The barrel is the long lower housing of a screw pickup head, guiding a spring-loaded slider; it has to pass a 16 mm gap between fixtures. From the shoulder of the body above, it fits over a 12.36 mm pilot 3.2 long with an O-ring standing proud, an M12 x 0.75 thread that ends at 12 mm, and an 11 mm nose that ends at 18. The slider's 11 mm flange must stop with its underside at 62, under 8 to 10 N from a 10 mm spring; its 9.96 mm stem needs guiding and an air seal below that, and the top of a 10 mm knurl under it rises from 86.6 to 79.6. A 30 N knock can strike 114 mm down, and we make 2,000 a year.

Bright 14 mm bar in stainless 303 clears the 16 mm gap and needs only polishing outside, so nearly all the cutting is in the bores.

From the top come a 12.4 mm pilot bore with a 20-degree lead for the O-ring, then the M12 x 0.75 thread. The bore beyond is 11.2 mm, the thread's core size. Spring and flange pass through it, and its floor at 62 mm is the stop.

Below, a 10 H7 guide 15.5 mm long carries the stem with 0.04 mm of play; that narrow gap is also the air seal. The last 7 mm open to 10.5 mm so that the rising knurl can enter.

The thinnest section is at the O-ring's lead, 14 outside and 12.9 inside. The knock puts 30 × 114 / 75 mm³ = 46 MPa there, low for this steel. The barrel ends at 85 mm, just above the resting knurl.

The part in CadQuery (millimetres):

```python
"""Barrel."""

import math
import cadquery as cq

LEAD_IN = 0.3  # chamfer of bores and of the ends that enter them
RING_LEAD, RING_LEAD_ANGLE = 0.7, 20  # the mouth of a bore that takes an O-ring
RING_FLARE = 2 * RING_LEAD * math.tan(math.radians(RING_LEAD_ANGLE))
BARREL_D = 14.0
JOINT_D, JOINT_PITCH, JOINT_THREAD_END = 12.0, 0.75, 12.0  # M12 x 0.75, ten turns engage the body's thread
PILOT_D = 12.4
BARREL_LENGTH = 85.0
PILOT_BORE_DEPTH, BARREL_THREAD_DEPTH = 3.5, JOINT_THREAD_END + 2 * JOINT_PITCH
BORE_D, BORE_DEPTH = 11.2, 62.0  # its floor is the slider's outer stop
GUIDE_D = 10.0  # H7, guides and seals the slider
MOUTH_D, MOUTH_LENGTH = 10.5, 7.0  # lets the knurl enter


def half_section(*corners):
    """A sketch in the XZ plane from (diameter, height) corners, to be revolved about z."""
    return cq.Workplane("XZ").polyline([(d / 2, z) for d, z in corners]).close()


mouth = BARREL_LENGTH - MOUTH_LENGTH
bore = half_section(
    (0, 0), (PILOT_D + RING_FLARE, 0), (PILOT_D, -RING_LEAD), (PILOT_D, -PILOT_BORE_DEPTH), (JOINT_D, -PILOT_BORE_DEPTH),
    (JOINT_D, -BARREL_THREAD_DEPTH), (BORE_D, -BARREL_THREAD_DEPTH), (BORE_D, -BORE_DEPTH), (GUIDE_D, -BORE_DEPTH),
    (GUIDE_D, MOUTH_D - GUIDE_D - mouth), (MOUTH_D, -mouth), (MOUTH_D, -BARREL_LENGTH), (0, -BARREL_LENGTH),
).revolve(360, (0, 0, 0), (0, 1, 0))

barrel = (
    cq.Workplane("XY")
    .circle(BARREL_D / 2)
    .extrude(-BARREL_LENGTH)
    .cut(bore)
    .faces("<Z")
    .edges()
    .chamfer(LEAD_IN)
)

result = barrel
```
